On each side of a robotic lawn mower a gearmotor drives a wheel through the wall of a sealed tub; this part joins motor, shaft bearing and tub, and keeps out hosed water and wet grass. Measured outwards along the axle from the tub's flat pad, the gearmotor's flange (56 mm across, centring rim 27 x 2 mm, four 4.5 mm holes on a 46 mm circle) sits at -12 and the wheel begins at +20, while the pad has a 60.5 mm hole and four 3.3 mm pilots, 11 mm deep, on a 58 mm square. The 10 mm shaft needs a 6000 bearing and a 10 x 22 x 7 lip seal; the wheel's middle, at +42, may carry 88 N, the drive peaks at 7.5 N m, and 60,000 mounts are needed a year.

The mount has to hold a bearing true in a wet place and take the motor's reaction. It is moulded in PBT-GF30, which is stiff enough for a press fit and keeps it in the wet, because it hardly swells. PA6-GF30 is as stiff but would lose the fit: soaked, it swells by about 0.3%, and 0.003 x 26 = 0.08 mm is all the press that the seat has. The bearing seat is 25.92 mm for a 26 mm ring and lies from -1 to +7, as far out as the seal allows. A shoulder 2 mm thick parts it from the seal's seat at +9 to +16. The mount ends at +16.5, clear of the wheel.

A 60 mm spigot centres it in the tub. In the back of the 72 mm square flange, a groove 1.9 mm deep squeezes a 2.5 mm O-ring by 0.6 mm. Peak torque puts 7.5 / (4 x 0.023) = 82 N on each gearbox screw. Their pilots end blind, with at least 3 mm of plastic beyond, so no screw opens a way for water. Radial ribs tie the bearing seat to the spigot.

CAD program (FreeCAD, mm):

```python
"""Motor mount, of PBT-GF30. Seats a 6000 bearing and a 10 x 22 x 7 lip seal"""

import math
import FreeCAD as App
import Part
from FreeCAD import Vector

WALL = 3  # all large mouldings
PILOT, CLEAR, BOSS = 3.3, 4.6, 9  # for 4.2 mm thread-forming screws
THIN, LEAST = 2.5, 0.55  # wall of the small mouldings; draft of faces that fit
SPIGOT_D = 60
SPIGOT_L = 12
MOUNT_W = 72
MOUNT_PITCH = 58
GEARBOX_PCD = 46
BEARING_AT = -1
SEAL_AT = 9


def tan(degrees):
    return math.tan(math.radians(degrees))


def polar(r, angle, centre=(0, 0)):
    return centre[0] + r * math.cos(math.radians(angle)), centre[1] + r * math.sin(math.radians(angle))


def rounded(w, l, r, z):
    """The outline of a rounded rectangle at height z."""
    x, y = w / 2 - r, l / 2 - r
    corners = [(x, y), (-x, y), (-x, -y), (x, -y)]
    if not r:
        return Part.makePolygon([Vector(*c, z) for c in corners + corners[:1]])
    edges = []
    for i, centre in enumerate(corners):
        start, end = 90 * i, 90 * (i + 1)
        edges.append(Part.makeCircle(r, Vector(*centre, z), Vector(0, 0, 1), start, end))
        edges.append(Part.makeLine(Vector(*polar(r, end, centre), z), Vector(*polar(r, end, corners[(i + 1) % 4]), z)))
    return Part.Wire(edges)


def block(w, l, r, z0, z1, draft=1.0):
    """A block of w x l with corners r at z0, which narrows by its draft toward z1."""
    inset = abs(z1 - z0) * tan(draft)
    far = rounded(w - 2 * inset, l - 2 * inset, r - inset if r else 0, z1)
    return Part.makeLoft([rounded(w, l, r, z0), far], True, True)


def rib(a, b, t, z0, z1, draft=0.6):
    """A rib of thickness t at z0, from a to b."""
    shape = block(math.dist(a, b), t, 0, z0, z1, draft)
    shape.rotate(Vector(0, 0, 0), Vector(0, 0, 1), math.degrees(math.atan2(b[1] - a[1], b[0] - a[0])))
    shape.translate(Vector((a[0] + b[0]) / 2, (a[1] + b[1]) / 2, 0))
    return shape


def peg(d, z0, z1, at=(0, 0), draft=1.0):
    """A round boss or core pin of diameter d at z0, which narrows by its draft toward z1."""
    base, direction = Vector(*at, z0), Vector(0, 0, z1 - z0)
    high = abs(z1 - z0)
    if draft:
        return Part.makeCone(d / 2, d / 2 - high * tan(draft), high, base, direction)
    return Part.makeCylinder(d / 2, high, base, direction)


def pegs(d, z0, z1, places, draft=1.0):
    return [peg(d, z0, z1, at, draft) for at in places]


def turned(profile):
    """A profile of (radius, z) revolved about the Z axis."""
    outline = Part.makePolygon([Vector(r, 0, z) for r, z in profile + profile[:1]])
    return Part.Face(outline).revolve(Vector(0, 0, 0), Vector(0, 0, 1), 360)


def circle_of(r, angles, centre=(0, 0)):
    return [polar(r, a, centre) for a in angles]


MOUNT_SCREWS = [(x * MOUNT_PITCH / 2, y * MOUNT_PITCH / 2) for x in (1, -1) for y in (1, -1)]
GEARBOX_SCREWS = circle_of(GEARBOX_PCD / 2, (0, 90, 180, 270))

r = SPIGOT_D / 2
mount = block(MOUNT_W, MOUNT_W, 7, 0, WALL + 1, draft=2).fuse(peg(SPIGOT_D + 5, WALL, WALL + 1.5, draft=2)).removeSplitter()
mount = mount.cut(turned([(r, -0.5), (r + 3.3, -0.5), (r + 3.3, 1.9), (r, 1.9)]))  # groove for the O-ring
mount = mount.fuse(turned([(r - THIN, 1), (r, 1), (r, 0), (r - 0.15, 0.6 - SPIGOT_L), (r - 0.7, -SPIGOT_L), (r - THIN + 0.2, -SPIGOT_L)])).removeSplitter()

hub = turned([(0, -SPIGOT_L), (16.2, -SPIGOT_L), (16.5, 0), (16.3, SEAL_AT), (14.3, SEAL_AT + 1), (14.1, SEAL_AT + 7.5), (0, SEAL_AT + 7.5)])
mount = mount.multiFuse([hub] + pegs(BOSS, 1, -SPIGOT_L, GEARBOX_SCREWS)).removeSplitter()

ribs = [rib(polar(15, a), polar(r - 1, a), 2.2, 1, 1 - SPIGOT_L) for a in range(45, 360, 90)]
ribs += [rib(polar(13.5, a), polar(30, a), 2.4, WALL, SEAL_AT) for a in range(0, 360, 90)]
ribs += [rib(polar(26, a), polar(r - 1, a), 6.4, 1, -SPIGOT_L) for a in range(0, 360, 90)]
mount = mount.multiFuse(ribs).removeSplitter()

bore = turned([
    (0, -SPIGOT_L), (13.6, -SPIGOT_L), (13.45, BEARING_AT - 0.8), (12.96, BEARING_AT), (12.96, BEARING_AT + 8), (10, BEARING_AT + 8),
    (10, SEAL_AT), (11, SEAL_AT), (11, SEAL_AT + 7), (11.3, SEAL_AT + 7.5), (0, SEAL_AT + 7.5),
])
mount = mount.cut(bore)
holes = pegs(PILOT + 0.1, -SPIGOT_L, 1, GEARBOX_SCREWS, LEAST) + pegs(CLEAR, 0, 6, MOUNT_SCREWS, 0) + pegs(9, 6, WALL, MOUNT_SCREWS, 0)
mount = mount.cut(holes)

result = mount.removeSplitter()
Part.show(result)
```
